Please design the stiffener between a gantry beam's end flange and its side wall, on the side with the rails. Four per machine, 48 a year.

Datum: the corner where the wall meets the flange's inner face. The flange projects 150 mm from the wall and is 25 mm thick. Its M20 screws stand 105 mm out from the wall. The stiffeners lie level, each centred 37 to 43 mm in height from a corner screw, whose head is 30 mm across. A corner screw pulls with up to 16 kN.

One thing limits the length. A guide block must be slid onto the rail from this end. The rail's end is 195 mm from the flange; the block is 97.4 mm long, and its body starts 37 mm out from the wall, at the stiffener's height.

A long triangle would be the natural stiffener, but it would bar the guide block's way. With the block just off the rail, 195 − 97.4 = 97.6 mm remains to the flange, measured 37 mm out from the wall.

So I make the plate reach 110 mm along the wall and let its edge slope back at once. At 37 mm out it is 93 mm long, and the block passes with about 4.5 mm to spare. Along the flange it reaches out 145 mm, 5 mm short of the edge, for the weld. Both tips end in 14 mm flats rather than points that would burn away.

The inner corner is cut off by 15 × 15 mm. The weld that joins the wall to the flange runs through there, so a plate with a sharp corner couldn't seat against both. The cut leaves 95 mm of root at the wall.

It is 12 mm S355, laser-cut and welded. If one gusset took the whole pull of a corner screw, the root would see 16,000 × 105 / (12 × 95² / 6) = 93 MPa, which is comfortable. At 12 mm thick it also stays clear of the screw heads.

The part in build123d (millimetres):

```python
"""Far gusset."""

import math
from build123d import *

SKIN = 12
WEB_Y = 170
HEAD_W = 640
FAR_GUSSET_L = 110  # leaves the guide blocks their way onto the rails
CORNER_CUT = 15  # clears the weld between wall and flange
Z = Vector(0, 0, 1)


def outline(points):
    """A face within corners (x, y), or (x, y, radius) where they are rounded."""
    spots, edges, ends = [Vector(*p[:2]) for p in points], [], []
    for k, p in enumerate(points):
        here = spots[k]
        a, b = (spots[k - 1] - here).normalized(), (spots[(k + 1) % len(spots)] - here).normalized()
        half, r = math.radians(a.get_angle(b)) / 2, p[2] if len(p) > 2 else 0
        ends.append((here + a * (r / math.tan(half)), here + b * (r / math.tan(half))))
        edges.append([Edge.make_three_point_arc(ends[k][0], here + (a + b).normalized() * (r / math.sin(half) - r), ends[k][1])] if r else [])
    return Face(Wire([e for k, arc in enumerate(edges) for e in (*arc, Edge.make_line(ends[k][1], ends[(k + 1) % len(ends)][0]))]))


def plate(points, t):
    with BuildPart() as sheet:
        extrude(outline(points), amount=t, dir=Z)
    return sheet.part


length = FAR_GUSSET_L

out = HEAD_W / 2 - WEB_Y - 5

result = plate([(CORNER_CUT, 0), (length, 0), (length, 14), (14, out), (0, out), (0, CORNER_CUT)], SKIN)
```
